- Forms the floor, front and back of a parts washer's open tank. Zero is the middle of the floor, inside.
- End panels stand at x = ±530 mm, with 20 mm flanges pointing outward.
- Holds 90 L in use and at least 130 L to the brim.
- A 500 mm wide work shelf stands on ledges 139 mm up both long walls; load 500 N.
- A hinge leaf, 1,025 x 20 mm, lies on the back rim, 269 mm up. The shut lid rests on the front rim.
- Legs push up on plates of 145 x 124 mm under the floor, centred at x = ±462, y = ±196.
- A drain boss with a 21 mm bore sits under the floor, 450 mm to the right and 60 mm forward. No other opening is allowed.
- Two people carry the washer, so weight counts.
- Footprint limit 1,300 x 620 mm.
- Constant alkaline degreaser, room temperature.
- 3,000 a year.

The shell must hold liquid with as few seams as possible, so one laser-cut blank of 1.2 mm DC01 is folded into floor, front and back. Only the ends and the drain are left to seal by welding. Powder coat protects it from the degreaser.

It is 1,100 mm long: 1,060 mm between the end panels plus two 20 mm flanges. The width of 525 mm leaves 11 mm on each side of the shelf. With walls 270 mm high it encloses 1,060 x 522.6 x 268.8 mm = 149 L.

Both top edges turn in by 20 mm. That stiffens the long walls against the liquid and gives the hinge leaf a flat seat. These rims are bent first, then the walls.

Sheet of 1.5 mm would add 2.8 kg (1,097 x 1,100 x 0.3 mm of steel). The price is a floor that bows under the bath; how far is to be measured.

The 22.2 mm drain hole clears the boss's bore all round, so its edge does not cover the bore.

The part in OpenSCAD (millimetres):

```openscad
// Tank shell. z = 0 is the underside of the floor, 1.2 mm below the brief's zero.

$fn = 96;

SHEET = 1.2;
TANK_L = 1100;
TANK_W = 525;
TANK_H = 270;
RIM = 20;
DRAIN_AT = [450, -60];
SEAL_D = 22.2;

bend = 2 * SHEET;  // outside radius of the folds
rim = TANK_W / 2 - RIM;
eps = 0.1;

// The tank's cross-section, solid, with its faces set in by inset.
module section(inset = 0) {
    translate([0, TANK_H / 2])
        offset(r = bend - inset)
            square([TANK_W - 2 * bend, TANK_H - 2 * bend], center = true);
}

// A strip along x, bent into a trough with rims turned inwards.
module folded() {
    rotate([90, 0, 90])
        linear_extrude(height = TANK_L, center = true)
            difference() {
                section();
                section(SHEET);
                translate([-rim, TANK_H - SHEET - eps])
                    square([2 * rim, SHEET + 2 * eps]);
            }
}

difference() {
    folded();
    translate([DRAIN_AT[0], DRAIN_AT[1], -eps])
        cylinder(d = SEAL_D, h = SHEET + 2 * eps);
}
```
